Under the removable deck of a wading robot runs a sealed rim, and this part seals the straight run across the bow or the stern. The run is 440 mm long and 30 mm wide between the side seals, which it must be joined to at both ends. Four M6 screws pass through it at 47 and 141 mm to either side of the middle, each inside a spacer 12 mm across that holds the deck 4 mm above the rim. Welding and folding leave the gap up to 1.2 mm out. Two go into each robot, 200 a year.

The gap is 4 mm but may be 1.2 mm out, so a thin solid gasket would leak at the wide places or hold the deck off its spacers. Closed-cell EPDM sponge, 6 mm thick, is squeezed by 2 mm and still presses where the gap is widest. Closed cells don't soak up water.

It is cut from sheet as a plain strip, 440 × 30 mm, the full width of the rim. Its square ends butt against the side seals and are bonded there, so the frame has no open joint. The four holes are 12.3 mm, which lets the spacers stand in them without pinching the sponge. About 9 mm of sponge is left on each side of every spacer.

CAD program (CadQuery, mm):

```python
"""Cross gasket."""

import cadquery as cq

SLIP = 0.3  # play of each hole round its spacer
HULL_W = 500
RIM_W = 30
RIM_GASKET_T, RIM_SPACER = 6, (12, 6.4, 4)  # closed-cell EPDM sponge; each screw draws the deck onto a spacer, which squeezes it by a third
CROSS_SCREWS = (47, 141)

t = RIM_GASKET_T
hole = RIM_SPACER[0] + SLIP

strip = (
    cq.Workplane("XY")
    .rect(HULL_W - 2 * RIM_W, RIM_W)
    .pushPoints([(s * x, 0) for s in (-1, 1) for x in CROSS_SCREWS])
    .circle(hole / 2)
    .extrude(-t)
)

result = strip
```
